An oil tank has a round hand hole in its front wall, and this part shuts it. Around the hole is a welded steel ring, 320 mm outside and 260 mm inside, with eight M8 threads on a 290 mm circle, the first 22.5 degrees from the horizontal. A flat rubber ring of the same width, 2 mm thick, lies between and should be squeezed to about 1.6 mm.

The oil stands about 120 mm above the hole's centre and is not under pressure. One person takes the cover off every few months, kneeling at an open cabinet door; there is 50 mm of room in front of the ring. It must not weep. 60 a year.

Oil pressure is no load here: 120 mm of oil is about 1 kPa, or some 50 N over the whole opening. What matters is that the cover stays flat between its screws and squeezes the rubber evenly.

The screws are 111 mm apart. I choose 6 mm steel plate, which is stiff over that distance and weighs under 4 kg, easy to hold with one hand while the first screw goes in. Thin sheet would bow between the screws and let oil weep.

It is a plain disc of 320 mm, flush with the ring, cut by laser from S235 with its eight 9 mm holes in the same cut. Nothing is bent or machined, and paint keeps off rust.

CAD program (build123d, mm):

```python
"""Clean out cover."""

from math import cos, radians, sin
from build123d import *

UP = (0, 0, 1)


def level(points, z):
    return [(x, y, z) for x, y in points]


def circle_of(d, count, start=0):
    return [(d / 2 * cos(radians(start + k * 360 / count)), d / 2 * sin(radians(start + k * 360 / count))) for k in range(count)]


CLEAR = {3: 3.4, 4: 4.5, 5: 5.5, 6: 6.6, 8: 9, 10: 11, 12: 13.5, 16: 17.5}
CLEAN_OUT_D = 320
CLEAN_OUT_COVER_T = 6
CLEAN_OUT_BOLTS = circle_of(290, 8, 22.5)


def facing(point, way, x_dir=None):
    """A place whose z axis points along way."""
    return Location(Plane(point, x_dir=x_dir, z_dir=way))


def boss(d, starts, way, length, mode=Mode.ADD):
    with Locations(*[facing(start, way) for start in starts]):
        Cylinder(d / 2, length, align=(Align.CENTER, Align.CENTER, Align.MIN), mode=mode)


def bore(d, starts, way, depth):
    boss(d, starts, way, depth, Mode.SUBTRACT)


def turned(profile, base=0, mode=Mode.ADD):
    """Revolves (diameter, height) points about z; heights count from base."""
    with BuildSketch(Plane.XZ) as section:
        with BuildLine():
            Polyline(*[(d / 2, z - base) for d, z in profile], close=True)
        make_face()
    revolve(section.sketch, Axis.Z, mode=mode)


def ring(inner, outer, z, height, mode=Mode.ADD):
    turned([(inner, z), (outer, z), (outer, z + height), (inner, z + height)], mode=mode)


t = CLEAN_OUT_COVER_T
opening = 0
hole = CLEAR[8]

with BuildPart() as part:
    ring(opening, CLEAN_OUT_D, 0, t)
    bore(hole, level(CLEAN_OUT_BOLTS, 0), UP, t)

result = part.part
```
